This is the soft surface that a patient's hand closes round on an upright grip of a gait trainer.

It has to suit these neighbours, with heights measured from the grip's foot:
- a metal post of 22 mm diameter, between 17 and 86 mm;
- the post's own shoulder of 31 mm diameter, below 17 mm;
- a screwed-on metal head of 32 mm diameter, above 86 mm, fitted after this part.

It must not turn or creep on the post, nor stand proud of shoulder or head, where an edge would lift. Hands are sweaty and the grip is wiped with disinfectant every day. The trainer needs two, so 200 a year, and there is no money for a tool.

With no tool allowed, I look for something that can be cut from stock, and a plain rubber tube is enough. EPDM stands up to water and the usual alcohol-based disinfectants, and it gives a dry hold.

The bore is 22 mm, the post's own size, and the length is 69 mm, which fills the space from shoulder to head. The metal on either side then covers both cut ends.

The outer diameter is the free choice. At 29 mm the wall is 3.5 mm, thick enough to feel soft. The surface lies 1 mm inside the shoulder's edge and 1.5 mm inside the head's, so no rubber edge can be caught and rolled up.

Glue on the post keeps it from turning. Ribs or a pattern would need a mould and would hold dirt, so the outside stays smooth.

The model, in FreeCAD:

```python
"""Grip sleeve."""

import FreeCAD as App
import Part
from FreeCAD import Vector


def turned(*profile):
    """Revolves corners (radius, z) about Z."""
    points = [Vector(r, 0, z) for r, z in profile]
    face = Part.Face(Part.makePolygon(points + points[:1]))
    return face.revolve(Vector(0, 0, 0), Vector(0, 0, 1), 360)


GRIP_SLEEVE = (17, 86)

result = turned((11, GRIP_SLEEVE[0]), (14.5, GRIP_SLEEVE[0]), (14.5, GRIP_SLEEVE[1]), (11, GRIP_SLEEVE[1]))
Part.show(result)
```
